Three valve casings stand 25 mm apart on a trumpet, and each needs a lid that a pupil can unscrew by hand for oiling. The casing's neck is threaded M20.5 x 0.5 and is 4.5 mm long, ending in a 21 mm shoulder. Measured from the neck's top face, the lid's underside must lie at zero, because the rising valve stops there against a felt. The top of a second felt, 2 mm thick, 17.5 mm across and held by the lid, must lie at 3.6 mm, where the finger button lands with up to 30 N. A 5 mm rod slides through the middle. Sweat and oil get on it, and the finish is bright. 12,000 a year.

Both stops depend on this lid, so its height must repeat each time it is screwed on. The threaded recess is 4.4 mm deep against a 4.5 mm neck: the lid seats on the neck's top face and stays 0.1 mm clear of the shoulder.

Above that is a plate 1.6 mm thick with a 5.5 mm hole for the rod. On top, a recess 17 mm across and 1.5 mm deep grips the 17.5 mm felt, which stands 0.5 mm proud, so the button lands on felt and not on metal. That puts the felt's top at 3.6 mm.

The widest band, 23.5 mm, takes the knurl for the fingers and leaves 1.5 mm between neighbouring lids. The top narrows to 19.5 mm. It is turned from free-cutting brass rod and nickel-plated.

CAD program (FreeCAD, mm):

```python
"""Top cap. z = 0 is its open lower rim; the neck's top face, the brief's zero, lies at z = 4.4.
The knurl on the widest band is not drawn."""

import FreeCAD as App
import Part
from FreeCAD import Vector

CAP_THREAD = 20.5
CAP_DEPTH = 4.4
STEM_HOLE = 5.5
CAP_D = 23.5
TOP_CAP_H = 7.5
CAP_FELT_D = 17
RECESS = 1.5
CAP_RIM = [(CAP_D - 0.8, 0), (CAP_D, 0.4), (CAP_D, 2.4), (CAP_D - 1, 2.9), (CAP_D - 1, 4.8)]
CAP_BORE = [(CAP_THREAD + 0.2, 0), (CAP_THREAD + 0.2, 1), (CAP_THREAD, 1), (CAP_THREAD, CAP_DEPTH - 1), (CAP_THREAD + 0.2, CAP_DEPTH - 1), (CAP_THREAD + 0.2, CAP_DEPTH)]
TOP_CAP = ([*CAP_RIM, (19.5, TOP_CAP_H)],
           [*CAP_BORE, (STEM_HOLE, CAP_DEPTH), (STEM_HOLE, TOP_CAP_H - RECESS), (CAP_FELT_D, TOP_CAP_H - RECESS), (CAP_FELT_D, TOP_CAP_H)])

outside, inside = TOP_CAP

points = [Vector(d / 2, 0, z) for d, z in outside + inside[::-1]]
profile = Part.Face(Part.makePolygon(points + points[:1]))
cap = profile.revolve(Vector(0, 0, 0), Vector(0, 0, 1), 360)

shoulder = [e for e in cap.Edges if all(4.7 < v.Z < 4.9 for v in e.Vertexes)]
result = cap.makeFillet(1, shoulder)
Part.show(result)
```
